The head on top of a trolling motor's shaft holds a compass and satellite receiver. This part closes it from above.

Datum: shaft axis, z = 0 at the head's underside, x forward.
- The lower box meets the cover on a seam at z = 56.5 behind x = -52, rising to 106.5 at x = 84 and level from there, with 260 mm blend radii.
- Along the seam the head runs from x = -119 to 177. Between the corners of its outline it is 84 mm wide at the rear end, 100 at x = -32, 98 at x = 84 and 80 at the front end. Radii of 36 mm round the corners at the ends, and 600 mm those on the flanks.
- Posts of the box end at z = 85 on (-64, ±27) and z = 116 on (62, ±27). Screws of 4.2 mm rise 13 mm above them.
- Cables loop over the shaft up to z = 112.
- The sensor board, 60 x 42 x 1.6 mm, has its top at z = 113.6 and 2.9 mm screws from below at (93, 0) and (143, 0). It needs a view of the sky and no magnetic metal near it.
- Sun, rain and hands; 30,000 a year.

The receiver and compass rule out a steel cover, and a metal one would block the sky. ASA lets the signal through and stands sunlight, so the cover is a moulded shell of 2.5 mm.

It is moulded along the curved seam, with 1.5° of draft on the sides. The draft is measured from the seam, so that cover and box are equally wide where they meet, though the seam rises by 50 mm. The roof arches to about 138 mm, which clears the cables, and its edges are rounded to 17 mm for the hand.

Four bosses hang from the roof down to the box's posts. Their 3.55 mm pilot holes are 17 mm deep for 13 mm of screw. All screws enter from below, so no hole opens to the rain. The seam would: cover and box meet edge to edge with no lip or gasket, and water could creep in to the sensor board. So a 2 mm bead of neutral-cure silicone goes all round the cover's rim just before the box is screwed on. It is of the alkoxy kind, which spares the board's copper. Its section of 3.1 mm² fills the 2.5 mm wide seam even where the edges stand 1.2 mm apart, and what squeezes out is wiped off. Whoever opens the head must cut the bead and lay a new one.

Two thinner posts, 5.8 mm across at their ends, hold the sensor board under the roof.

CAD program (FreeCAD, mm):

```python
"""Head cover."""

import math
import FreeCAD as App
import Part
from FreeCAD import Vector

WALL = 2.5
PIN_DRAFT = 0.6
HEAD_AFT = -119
HEAD_FORE = 177
HEAD_W = 100
HEAD_EDGE = 17
HEAD_DRAFT = 1.5
SEAM_LOW, SEAM_HIGH, SEAM_FROM, SEAM_TO = 56.5, 106.5, -52, 84
HEAD_SKIN = [(200, 131, 1), (118, 139, 900), (5, 133, 420), (-140, 74, 1)]
HEAD_SCREWS = [((x, y), z) for x, z in ((-64, 85), (62, 116)) for y in (-27, 27)]  # place, and the height at which the bosses meet
COMPASS_Z = 112
COMPASS_SCREWS = [(93, 0), (143, 0)]
PCB_T = 1.6


def outline(corners, inset=0):
    """A closed wire from corners (x, y, radius), counter-clockwise, its rim moved in by inset."""
    points, arcs = [Vector(x, y, 0) for x, y, _ in corners], []
    for k, p in enumerate(points):
        before, after = p - points[k - 1], points[(k + 1) % len(points)] - p
        u, v = Vector(before).normalize(), Vector(after).normalize()
        turn = math.atan2(u.cross(v).z, u.dot(v))
        reach = abs(math.tan(turn / 2))
        r = max(min(corners[k][2], 0.49 * min(before.Length, after.Length) / reach) - inset * math.copysign(1, turn), 1)
        p = p + Vector(0, 0, 1).cross(u + v) * (inset / (1 + u.dot(v)))
        middle = p + (v - u).normalize() * (r / math.cos(turn / 2) - r)
        arcs.append((p - u * (r * reach), middle, p + v * (r * reach)))
    edges = []
    for k, (a, middle, b) in enumerate(arcs):
        edges.append(Part.LineSegment(arcs[k - 1][2], a).toShape())
        edges.append(Part.Arc(a, middle, b).toShape())
    return Part.Wire(edges)


def post(d, z0, z1, at=(0, 0), draft=0):
    """A round post, d across at z0, narrowing toward z1."""
    h = z1 - z0
    top = d / 2 - h * math.tan(math.radians(draft))
    return Part.makeCone(d / 2, top, h, Vector(*at, z0))


def head_slab(inset=0, past=0):
    """All between the seam and the skin above it."""
    line = [(x, z - (inset + past), r) for x, z, r in ((-200, SEAM_LOW, 1), (SEAM_FROM, SEAM_LOW, 260), (SEAM_TO, SEAM_HIGH, 260), (260, SEAM_HIGH, 1))]
    side = Part.Face(outline(line + HEAD_SKIN, inset)).rotated(Vector(0, 0, 0), Vector(1, 0, 0), 90)
    return side.translated(Vector(0, -100, 0)).extrude(Vector(0, 200, 0))


def head_body(inset=0):
    """The cover as a solid, or the room in it."""
    start = SEAM_LOW - 2
    height = 100

    def grow(x):
        seam = SEAM_LOW + (SEAM_HIGH - SEAM_LOW) * min(max((x - SEAM_FROM) / (SEAM_TO - SEAM_FROM), 0), 1)
        return (seam - start) * math.tan(math.radians(HEAD_DRAFT))  # so that both halves are equally wide at the seam

    flank = [(HEAD_AFT - grow(HEAD_AFT), 42, 36), (SEAM_FROM + 20, HEAD_W / 2, 600), (SEAM_TO, HEAD_W / 2 - 1, 600), (HEAD_FORE + grow(HEAD_FORE), 40, 36)]
    plan = [(x, -y - grow(x), r) for x, y, r in flank] + [(x, y + grow(x), r) for x, y, r in flank[::-1]]
    bottom = outline(plan, inset).translated(Vector(0, 0, start))
    top = outline(plan, inset + height * math.tan(math.radians(HEAD_DRAFT))).translated(Vector(0, 0, start + height))
    body = Part.makeLoft([bottom, top], True, True).common(head_slab(inset, inset / 2))

    # the rim of the skin, without the seams that run across it
    edges = []
    for face in body.Faces:
        u0, u1, v0, v1 = face.ParameterRange
        if face.normalAt((u0 + u1) / 2, (v0 + v1) / 2).z > 0.5:
            edges += face.Edges
    rim = [e for e in edges if sum(e.isSame(other) for other in edges) == 1]
    return body.makeFillet(HEAD_EDGE - inset, rim)


cover = head_body().cut(head_body(WALL))  # a bead of silicone seals its rim to the box
core = head_body(1)
for at, z in HEAD_SCREWS:
    cover = cover.fuse(post(8.2, z, 140, at, -PIN_DRAFT).common(core))
    cover = cover.cut(post(3.55, z, z + 17, at, PIN_DRAFT))
for at in COMPASS_SCREWS:
    cover = cover.fuse(post(5.8, COMPASS_Z + PCB_T, 140, at, -PIN_DRAFT).common(core))
    cover = cover.cut(post(2.45, COMPASS_Z + PCB_T, COMPASS_Z + 19, at, PIN_DRAFT))

result = cover
Part.show(result)
```
